A small robot arm rides up and down a hollow post. The slider runs inside the post, and two lugs reach out through slots. Design the part that joins those lugs to the arm's shoulder. Volume is 20 a year.

Use x = 0 on the post's centreline and z = 0 at the lower pair of lug threads.

- Lugs: 10 wide, centred at x = ±20.5, from z = -11 to 99, with M4 threads at z = 0 and 76. Their faces stand only 2 mm proud of the post, which slides past behind your part.
- Shoulder: an aluminium heel 70 wide, z = 90 to 117, with M5 threads at x = ±22, z = 96 and 111, facing the post.
- Leads rise beside the post, so stay within its 90 mm width.

The arm reaches 450 mm forward. If the gripper is blocked, the stroke drive pushes with 200 N there: 90 N m on this joint.

The 2 mm gap to the post decides the fastening. The shoulder's screws must enter from the post's side, where no head may stand out, so they are countersunk M5. The shoulder goes on first; then the part is screwed to the lugs from the front with M4.

A flat plate is enough: 8 mm 6061-T6, laser-cut, with holes and countersinks made in a jig, then anodised. The 90 N m bends it hardest between the upper lug screws and the heel. Less two 4.5 mm holes, its 88 mm width gives 90,000 / (79 x 8² / 6) = 107 MPa, well under half of yield. At 8 mm an M5 countersink also leaves almost 5 mm of metal beneath the head.

The lug screws share the moment over 76 mm: 90,000 / 76 / 2 = 590 N each. The plate is 88 mm wide, within the post's width, and runs from z = -41 to 129, with R4 corners.

The part in CadQuery (millimetres):

```python
"""Slider plate.

Heights count from the deck that the post stands on: the brief's x = 0 is x = 98 here, and its z = 0 is z = 396.
The front faces -y; the post lies behind the face at y = 328.
"""

import cadquery as cq

CLEARANCE = {2.5: 2.9, 3: 3.4, 4: 4.5, 5: 5.5, 6: 6.6, 8: 9, 10: 11}
SUNK_HEAD = 2.24  # times the thread


def both(value, middle=0):
    return (middle - value, middle + value)


def mid(span):
    return (span[0] + span[1]) / 2


def size(span):
    return span[1] - span[0]


POST_X = 98
SLIDER_LUG_X = 20.5
SLIDER_PLATE_Y, SLIDER_PLATE_W, SLIDER_PLATE_Z = (320, 328), 88, (355, 525)
SHOULDER_LINK_UNDER = 486  # height of its underside above the deck
SLIDER_PLATE_SCREWS = [(x, z) for x in both(SLIDER_LUG_X, POST_X) for z in (396, 472)]
HEEL_SCREWS = [(SHOULDER_LINK_UNDER + z, x) for x in both(22, POST_X) for z in (6, 21)]

front = cq.Workplane("XZ", origin=(0, SLIDER_PLATE_Y[0], 0))
back = cq.Workplane("ZX", origin=(0, SLIDER_PLATE_Y[1], 0))  # its axes are z and x

plate = (
    cq.Workplane("XY")
    .box(SLIDER_PLATE_W, size(SLIDER_PLATE_Y), size(SLIDER_PLATE_Z))
    .edges("|Y")
    .fillet(4)
    .translate((POST_X, mid(SLIDER_PLATE_Y), mid(SLIDER_PLATE_Z)))
)

# Cap screws from the front
plate = plate.copyWorkplane(front).pushPoints(SLIDER_PLATE_SCREWS).hole(CLEARANCE[4])

# 90 degree countersinks in the back
plate = plate.copyWorkplane(back).pushPoints(HEEL_SCREWS).cskHole(CLEARANCE[5], SUNK_HEAD * 5, 90)

result = plate
```
